Each head of a glass lathe is moved by a ball screw, driven from the end of the bed. This part holds the drive there.

Use the screw axis and the bed's end face as datums. The end beam's top is 40 mm below the axis, and the beam is 50 mm deep. It offers four M6 threads, at 30 mm either side and 54 and 78 mm below the axis.

Outside sits a stepper motor with an 86 mm square flange, a pilot 73 mm across and 2 mm high, and four M6 screws on a 69.6 mm square. A ball bearing, 47 mm outside and 12 mm wide, must lie between motor and bed. It carries the screw's thrust, up to 2.7 kN either way. A coupling 31 mm in diameter passes inward through the part.

Motor and bearing must share one axis. Forty a year.

Motor pilot and bearing seat must be concentric, so both are milled from the motor's side in one set-up. The plate is then faced to 20 mm.

The pilot sits in a 2.5 mm recess. The 47 mm seat behind it ends at a 2 mm lip with a 42 mm opening, which clears the coupling. The lip takes thrust toward the bed, at 2,700 / (π × 47 × 2), about 9 MPa in shear. A circlip in a 49.5 mm groove takes it the other way, through a 0.3 mm shim ring picked to leave the bearing no float. Only 1.45 mm of plate is left outside the groove, against the usual 3.8 mm for this circlip. At 2,700 / (π × 49.5 × 1.45) that is about 12 MPa in shear, and some 31 MPa in bending, which 6061-T6 bears easily.

Thrust away from the bed bends the plate about its upper screws: 2.7 kN × 54 mm = 146 N m. Across 96 × 20 mm, less two holes, that is 26 MPa, which suits 6061-T6.

The plate reaches 90 mm down, level with the beam's underside. Its four fixing holes are 6.6 mm, which leaves play to align the drive with the screw before tightening.

The part in build123d (millimetres):

```python
"""Feed plate. z runs inward along the screw axis from the bed's end face, and y is up."""

import math
from collections import namedtuple
from build123d import *

NEMA_PITCH = 69.6
NEMA_PILOT = 73
FEED_PLATE_W, FEED_PLATE_T, FEED_PLATE_UP, FEED_PLATE_DOWN, FEED_PLATE_CORNER = 96, 20, 46, 90, 4
FEED_PLATE_BOLTS = [(x, y) for x in (-30, 30) for y in (-54, -78)]  # into the end beam
THRUST_Z, THRUST_LIP, PILOT_DEPTH = -14, 42, 2.5  # thrust bearing inside this plate
SHIM_T = 0.3
Bearing = namedtuple("Bearing", "bore outside width inner_ring")
THRUST_BEARING = Bearing(25, 47, 12, 32)  # 6005
Clip = namedtuple("Clip", "seat groove slot thick")
THRUST_CLIP = Clip(47, 49.5, 1.85, 1.75)
JOURNAL_CLIP = Clip(25, 23.9, 1.3, 1.2)
PITCH = {3: 0.5, 4: 0.7, 5: 0.8, 6: 1, 8: 1.25, 10: 1.5, 12: 1.75}
CLEAR = {3: 3.4, 4: 4.5, 5: 5.5, 6: 6.6, 8: 9, 10: 11, 12: 13}
RivetNut = namedtuple("RivetNut", "hole head length thread neck")
RIVET_NUT = {5: RivetNut(7, 9, 9.8, 5.5, 5.6), 6: RivetNut(9, 11, 11.2, 6.5, 7.2)}  # countersunk, flush in the frame's tubes
EDGE = 0.5
Z = Vector(0, 0, 1)
ON = (Align.CENTER, Align.CENTER, Align.MIN)


def square(pitch):
    return [(x, y) for x in (-pitch / 2, pitch / 2) for y in (-pitch / 2, pitch / 2)]


def aim(at, z_dir, x_dir=None):
    """A place whose z points along z_dir."""
    return Plane(origin=at, z_dir=z_dir, x_dir=x_dir).location


def half_section(points):
    """The (radius, z) outline of a round piece, to revolve."""
    with BuildSketch(Plane.XZ) as sketch:
        Polygon(*points, align=None)
    return sketch.sketch


def contour(outside, inside=None):
    """The half section between an outside and a bore, or the axis."""
    return half_section([*outside, *(inside or [(0, outside[0][1]), (0, outside[-1][1])])[::-1]])


Drilled = namedtuple("Drilled", "at along d depth kind", defaults=["drill"])  # kinds: drill, ream, tap, fine tap, blind tap, blind ream, rivet nut


def drill(holes):
    """Cuts holes. Under a blind thread the core hole runs on three pitches."""
    for hole in holes:
        with Locations(aim(hole.at, hole.along)):
            Cylinder(hole.d / 2, hole.depth, align=ON, mode=Mode.SUBTRACT)
            if hole.kind == "blind tap":
                Cylinder((hole.d - PITCH[hole.d]) / 2, hole.depth + 3 * PITCH[hole.d], align=ON, mode=Mode.SUBTRACT)
            if hole.kind == "rivet nut":
                nut = RIVET_NUT[hole.d]
                Cylinder(nut.hole / 2, hole.depth, align=ON, mode=Mode.SUBTRACT)
                Cone(nut.head / 2, nut.hole / 2, (nut.head - nut.hole) / 2, align=ON, mode=Mode.SUBTRACT)
            if hole.kind == "blind ream":
                Cylinder(hole.d / 2 - 0.12, hole.depth + 2, align=ON, mode=Mode.SUBTRACT)


def disc(d, z0, z1, mode=Mode.ADD, at=(0, 0)):
    with Locations((*at, z0)):
        Cylinder(d / 2, z1 - z0, align=ON, mode=mode)


def seat(d, mouth, floor, at=(0, 0)):
    """Cuts a bore with a lead-in at its mouth."""
    way = math.copysign(EDGE, floor - mouth)
    section = contour([(d / 2 + EDGE, mouth), (d / 2, mouth + way), (d / 2, floor)])
    revolve(section.moved(Pos(*at)), Axis((*at, 0), Z), mode=Mode.SUBTRACT)


def chamfered_outline(wide, up, down, corner):
    return [(-wide / 2, -down), (wide / 2, -down), (wide / 2, up - corner), (wide / 2 - corner, up), (corner - wide / 2, up), (-wide / 2, up - corner)]


FEED_PLATE_OUTLINE = chamfered_outline(FEED_PLATE_W, FEED_PLATE_UP, FEED_PLATE_DOWN, FEED_PLATE_CORNER)
FEED_PLATE_HOLES = [
    *[Drilled((x, y, -FEED_PLATE_T), Z, 6, 13, "blind tap") for x, y in square(NEMA_PITCH)],
    *[Drilled((x, y, -FEED_PLATE_T), Z, CLEAR[6], FEED_PLATE_T) for x, y in FEED_PLATE_BOLTS]]
PILOT_SEAT = NEMA_PILOT + 0.05
THRUST_GROOVE_Z, JOURNAL_GROOVE_Z = (THRUST_Z - SHIM_T - clip.thick for clip in (THRUST_CLIP, JOURNAL_CLIP))  # the flanks that the circlips bear on; the journal's groove is in the coupling

with BuildPart() as plate:
    with BuildSketch():
        Polygon(*FEED_PLATE_OUTLINE, align=None)
    extrude(amount=-FEED_PLATE_T)
    Hole(THRUST_LIP / 2)
    seat(PILOT_SEAT, -FEED_PLATE_T, PILOT_DEPTH - FEED_PLATE_T)
    seat(THRUST_BEARING.outside, PILOT_DEPTH - FEED_PLATE_T, THRUST_Z + THRUST_BEARING.width)
    disc(THRUST_CLIP.groove, THRUST_GROOVE_Z, THRUST_GROOVE_Z + THRUST_CLIP.slot, Mode.SUBTRACT)
    drill(FEED_PLATE_HOLES)

result = plate.part
```
